Waste film collects in a narrow chamber at the back of each feeder lane. Operators empty it by hand at every reel change, so each chamber needs a rear door that opens without tools.

Everything is measured from the hinge pin, a fixed 3 mm steel dowel at the chamber's foot. Sideways there are 7.5 mm between the frame's middle post and the cover. The chamber's roof ends 1.55 mm behind the pin's axis, and the shut door should lie against it. A snap ridge on the roof has its crest 76 mm above the pin.

A thin spring leaf that catches this ridge will be fixed to the door's inner face by two 1.2 mm rivets, 78.55 mm up and 3.4 mm apart. A fingertip pulls the door open at its top; it swings back 79° until it rests on the handle, where a hand may knock it. Two doors a feeder, 40,000 a year.

The door is one strip of 0.8 mm stainless steel with its lower end curled into the hinge, so there is no separate hinge to fix. The curl is 3.1 mm inside and turns freely on the 3 mm dowel. The strip rises straight from the curl's rear, which puts its inner face 1.55 mm behind the pin, exactly where the roof ends.

A width of 7.2 mm leaves 0.3 mm between post and cover. The strip reaches 80.65 mm above the pin, about 4.7 mm past the ridge, and that end is what the fingertip pulls. Two 1.3 mm holes take the leaf's rivets.

Such a long, thin strip is easily bent when a hand knocks it against the handle. It is therefore made of 420, which can be hardened to spring back. Hard strip would crack in so tight a curl, so the door is stamped and curled soft and hardened afterwards. Being stainless, it needs no plating inside the curl.

The part in CadQuery (millimetres):

```python
"""Film door. Shuts one film chamber; its lower end is curled round the hinge pin."""

import math
import cadquery as cq

DOWEL_D = 3
SIDES = (-1, 1)  # near, far


def polar(centre, radius, angle):
    """The place at a radius and angle from a centre."""
    a = math.radians(angle)
    return (centre[0] + radius * math.cos(a), centre[1] + radius * math.sin(a))


DOOR = (484.45, 25.85)
DOOR_T = 0.8
DOOR_W = 7.2
DOOR_TOP = 106.5
DOOR_EYE_R = DOWEL_D / 2 + 0.05
LEAF_T = 0.15
LEAF_RIVET_HOLE = 1.3
LEAF_RIVET_Y = 1.7
LEAF_RIVET_H = 104.4
LEAF_X = DOOR[0] + DOOR_EYE_R - LEAF_T / 2


def leaf_rivet_holes(origin):
    """Through a door and its leaf, about either one's origin."""
    x, h = LEAF_X - LEAF_T - origin[0], LEAF_RIVET_H - origin[1]
    return (
        cq.Workplane("YZ", origin=(x, 0, h))
        .pushPoints([(s * LEAF_RIVET_Y, 0) for s in SIDES])
        .circle(LEAF_RIVET_HOLE / 2)
        .extrude(2 * DOOR_T)
    )


outer_r = DOOR_EYE_R + DOOR_T
height = DOOR_TOP - DOOR[1]

# The flat door, then the curl from its foot under the pin and up to 70 degrees
door = (
    cq.Workplane("XZ")
    .moveTo(DOOR_EYE_R, 0)
    .lineTo(DOOR_EYE_R, height)
    .lineTo(outer_r, height)
    .lineTo(outer_r, 0)
    .threePointArc(polar((0, 0), outer_r, -145), polar((0, 0), outer_r, 70))
    .lineTo(*polar((0, 0), DOOR_EYE_R, 70))
    .threePointArc(polar((0, 0), DOOR_EYE_R, -145), (DOOR_EYE_R, 0))
    .close()
    .extrude(DOOR_W / 2, both=True)
    .cut(leaf_rivet_holes(DOOR))
)

result = door
```
